Three 4 mm lines (motor cable, air tube, encoder cable) reach a moving carriage through a loop that rolls on a tray. I need the comb that keeps the lower run in separate lanes. Each stage takes three, 120 a year.

Datum, mm: x 0 is the plane of the carriage's passing side, z 0 the tray's top, y along the lines.

- Lines at x -37.5, -28 and -15.5.
- The loop lifts off anywhere between y 2 and y 143, in a bend of about 35 radius.
- At y 177 a clamp, 44 x 10, presses the lines down with two M3 screws at x -43 and -7.
- The tray has two M3 threaded posts, 4.2 across and 5.3 high, at (-7.5, 60) and (-7.5, 150).
- A neighbour stands at x -48. Another guide passes overhead at z 47.

The lines rub in the lanes and pull lightly at the clamp. Cleanroom, no grease.

The lines must roll side by side for years without crossing, so each gets its own straight lane. The guide is milled from 6061-T6 flat bar and anodised. The lanes are open at both ends, so a side and face cutter runs straight through.

- **Lanes:** 7, 6 and 5.5 mm wide, which leaves each 4 mm line free to roll.
- **Walls:** they stand 26.5 mm above the lane floor and end at z 32, 15 mm below the guide that passes overhead.
- **Shelf:** over the last 16 mm the walls are gone, so the clamp can lie across all three lines. Its screws thread through the 5.5 mm floor.
- **Fixing:** the widest wall, 10.75 mm, takes both mounting screws and keeps them out of the lanes. Heads sunk 11.5 mm let 20 mm screws reach the posts, and seats 6 mm deep swallow the posts so that the guide lies flat.
- **Side:** it stops 2 mm short of the moving carriage.

CAD program (FreeCAD, mm):

```python
"""Lower guide."""

import FreeCAD as App
import Part
from FreeCAD import Vector

GUIDE_W, LANES = 47, ((-37.5, 7), (-28, 6), (-15.5, 5.5))  # middle and width: motor, air, encoder
LOWER_L = 185
LOWER_H = 32
LOWER_FLOOR = 5.5
LOWER_CLEAR = 2
SHELF_L = 16
STANDOFF_X = -7.5
STANDOFF_Y = (60, 150)
CLAMP_X = -25
CLAMP_PITCH = 36
CLEAR = {3: 3.4, 4: 4.5, 5: 5.5, 6: 6.6}
UP = Vector(0, 0, 1)
DOWN = Vector(0, 0, -1)
SIDES = (-1, 1)

floor = Part.makeBox(GUIDE_W - LOWER_CLEAR, LOWER_L, LOWER_FLOOR, Vector(-GUIDE_W, 0, 0))
body = Part.makeBox(GUIDE_W - LOWER_CLEAR, LOWER_L - SHELF_L, LOWER_H, Vector(-GUIDE_W, 0, 0))
guide = floor.fuse(body)

cuts = []
for x, width in LANES:
    cuts.append(Part.makeBox(width, LOWER_L, LOWER_H, Vector(x - width / 2, 0, LOWER_FLOOR)))

for y in STANDOFF_Y:
    # standoff holes
    top = Vector(STANDOFF_X, y, LOWER_H)
    cuts.append(Part.makeCylinder(CLEAR[3] / 2, LOWER_H, top, DOWN))
    cuts.append(Part.makeCylinder(6.5 / 2, 11.5, top, DOWN))
    # standoff seats
    cuts.append(Part.makeCylinder(5 / 2, 6, Vector(STANDOFF_X, y, 0), UP))

# clamp screws
for s in SIDES:
    at = Vector(CLAMP_X + s * CLAMP_PITCH / 2, LOWER_L - SHELF_L / 2, 0)
    cuts.append(Part.makeCylinder(3 / 2, LOWER_FLOOR, at, UP))

for tool in cuts:
    guide = guide.cut(tool)

result = guide.removeSplitter()
Part.show(result)
```
